A sanding head hangs on a 25 mm spindle that must turn ±150° in this hub, in two sealed bearings 25 × 37 × 7. The head and its load bend the spindle with up to 30 N m.

Datum is the face of the wrist housing the hub is fixed to. That housing has a 46 mm bore, 34 deep, whose last 8 mm belong to an encoder board, and six M4 threads on a 75 mm circle. The housing is 92 mm across.

The spindle's flange runs 21 mm out from the datum. A 6 mm pin stands 3.5 mm out of it toward the hub, 25 mm from the axis, and must meet soft plugs, 7 mm in diameter and 4 long, at both ends of its travel.

Two opposed shoes, 8.4 mm in diameter and 14 long, rub on the spindle. Behind each come 4.5 mm of springs and an M10 × 10 set screw, adjustable from outside. Each presses with 210 N. Thirty a year.

Bending decides the length. I sink a 24 mm spigot into the housing's bore and add a 20 mm flange in front, with a bearing at each end. Their middles are 37 mm apart, so 30 N m loads each with about 0.8 kN.

The hub is turned from 6061 and anodised. The seats are 36.98 mm for a light press, with a 33 mm bore between them as a shoulder. The spigot measures 45.92, an easy fit, and leaves 10 mm of the bore free for the encoder board.

The flange is 88 mm across. Shoe, springs and set screw end 12.5 + 14 + 4.5 + 10 = 41 mm from the axis, so the screw lies 3 mm below the rim. An 8.5 mm bore guides the shoe, with M10 thread in the outer 15 mm.

In the front face, a groove 7 wide and 4 deep takes the stop pin. It runs about 15° past the travel at both ends, where the plugs sit. The M4 heads are counterbored.

The part in build123d (millimetres):

```python
"""Roll hub. The datum, the housing's face, lies at z = 100; the spigot points to -z and the front face to +z."""

import math
from build123d import *

def polar(radius, angle):
    return radius * math.cos(math.radians(angle)), radius * math.sin(math.radians(angle))


def circle_of(diameter, count, start=0, centre=(0, 0)):
    return [(centre[0] + x, centre[1] + y) for x, y in (polar(diameter / 2, start + k * 360 / count) for k in range(count))]


CLEAR = {2: 2.4, 3: 3.4, 4: 4.5, 5: 5.5, 6: 6.6, 8: 9, 10: 11}
COUNTERBORE = {3: 6.5, 4: 8.2, 5: 9.5, 6: 11, 8: 15}
LEAD_IN = 0.5
EASY = 0.08
PRESS = 0.02
LIMITS = {"base": (-150, 150), "shoulder": (-20, 130), "elbow": (-150, 0), "tip": (-90, 90), "roll": (-150, 150), "tilt": (-60, 60), "swivel": (-45, 45)}
ROLL_STOP_R = 25
PIN_D = 6
GROOVE = (7, 4)
ROLL_SEAT = 37 - PRESS
ROLL_HUB, ROLL_HOLES = [(ROLL_SEAT, 76), (46 - EASY, 76), (46 - EASY, 100), (88, 100), (88, 120), (ROLL_SEAT, 120), (ROLL_SEAT, 113), (33, 113), (33, 83), (ROLL_SEAT, 83)], circle_of(75, 6)
ROLL_DRAG_Z = 107.5
DRAG_SCREW = {"Tilt shoe": (12, 8, 12), "Roll shoe": (10, 10, 15)}
DRAG_BORE = {"Tilt shoe": 10.2, "Roll shoe": 8.5}  # the thread's core guides shoe and springs
LOW = (Align.CENTER, Align.CENTER, Align.MIN)
CUT = Mode.SUBTRACT
UP = (0, 0, 1)
BACK = (0, 1, 0)
FRONT = (0, -1, 0)
CENTRE = [(0, 0)]


def on(z, points=CENTRE, origin=(0, 0)):
    return [(origin[0] + x, origin[1] + y, z) for x, y in points]


def band(circles, inset=0, z=0):
    """The face inside an outline."""
    rounds = [(Vector(x, y, z), r - inset) for x, y, r in circles]
    runs, edges = [], []
    for (a, ra), (b, rb) in zip(rounds, rounds[1:] + rounds[:1]):
        way = (b - a).normalized().rotate(Axis.Z, math.degrees(math.asin((ra - rb) / (b - a).length)))
        out = Vector(way.Y, -way.X)
        runs.append((a + out * ra, b + out * rb, way))
    for (start, end, way), (onward, _, _) in zip(runs, runs[1:] + runs[:1]):
        edges.append(Edge.make_line(start, end))
        if (onward - end).length > 1e-6:
            edges.append(Edge.make_tangent_arc(end, way, onward))
    return Face(Wire(edges))


def holes(points, d, depth, face=UP):
    """Holes from points on a face that looks the way given."""
    with Locations(*(Plane(p, z_dir=-Vector(face)).location for p in points)):
        Cylinder(d / 2, depth, align=LOW, mode=CUT)


def counterbored(points, size, through, face=UP, sunk=None):
    holes(points, CLEAR[size], through, face)
    holes(points, COUNTERBORE[size], sunk or size + 0.5, face)


def buffer_angles(radius, start, end):
    """Where the plugs stand that a stop pin meets at both ends of its way."""
    lead = 2 * math.degrees(math.asin((GROOVE[0] + PIN_D) / 4 / radius))
    return start - lead, end + lead


def stop_groove(radius, start, end, z, centre=(0, 0), buffered=False):
    """The arc that a stop pin runs in, from z upward."""
    play = math.degrees((GROOVE[0] - PIN_D) / 2 / radius)
    with BuildSketch(Plane.XY.offset(z), mode=Mode.PRIVATE) as groove:
        SlotArc(Edge.make_circle(radius, Plane((*centre, 0)), *(buffer_angles(radius, start, end) if buffered else (start + play, end - play))), GROOVE[0])
    extrude(groove.sketch, GROOVE[1], dir=UP, mode=CUT)


def drag_bores(name, radius, z):
    """From both sides to the axis, each for a shoe, its springs and a set screw."""
    size, _, depth = DRAG_SCREW[name]
    for face in (FRONT, BACK):
        holes([(0, face[1] * radius, z)], size, depth, face)
        holes([(0, face[1] * radius, z)], DRAG_BORE[name], radius, face)


def half_section(profile):
    """A turned profile as a face (x is the radius), with a lead-in on each square outer corner that has room for one."""
    corners = [Vector(p[0] / 2, p[1]) for p in profile]
    outline = []
    for k, here in enumerate(corners):
        before, after = corners[k - 1] - here, corners[(k + 1) % len(corners)] - here
        a, b = before.normalized(), after.normalized()
        outer = b.cross(a).Z > 0
        if len(profile[k]) == 3:
            centre = here + (a + b) * (profile[k][2] / abs(a.cross(b).Z))
            outline.append((centre.X, centre.Y, profile[k][2] * (1 if outer else -1)))
        elif outer and here.X and abs(a.dot(b)) < 0.1 and min(before.length, after.length) >= 2:
            outline += [(p.X, p.Y, 0) for p in (here + a * LEAD_IN, here + b * LEAD_IN)]
        else:
            outline.append((here.X, here.Y, 0))
    return band(outline)


def turned(profile):
    with BuildPart() as blank:
        revolve(Plane.XZ * half_section(profile), Axis.Z)
    return blank.part


with BuildPart() as hub:
    add(turned(ROLL_HUB))
    counterbored(on(120, ROLL_HOLES), 4, 20)
    stop_groove(ROLL_STOP_R, *LIMITS["roll"], 120 - GROOVE[1], buffered=True)
    drag_bores("Roll shoe", ROLL_HUB[3][0] / 2, ROLL_DRAG_Z)

result = hub.part
```
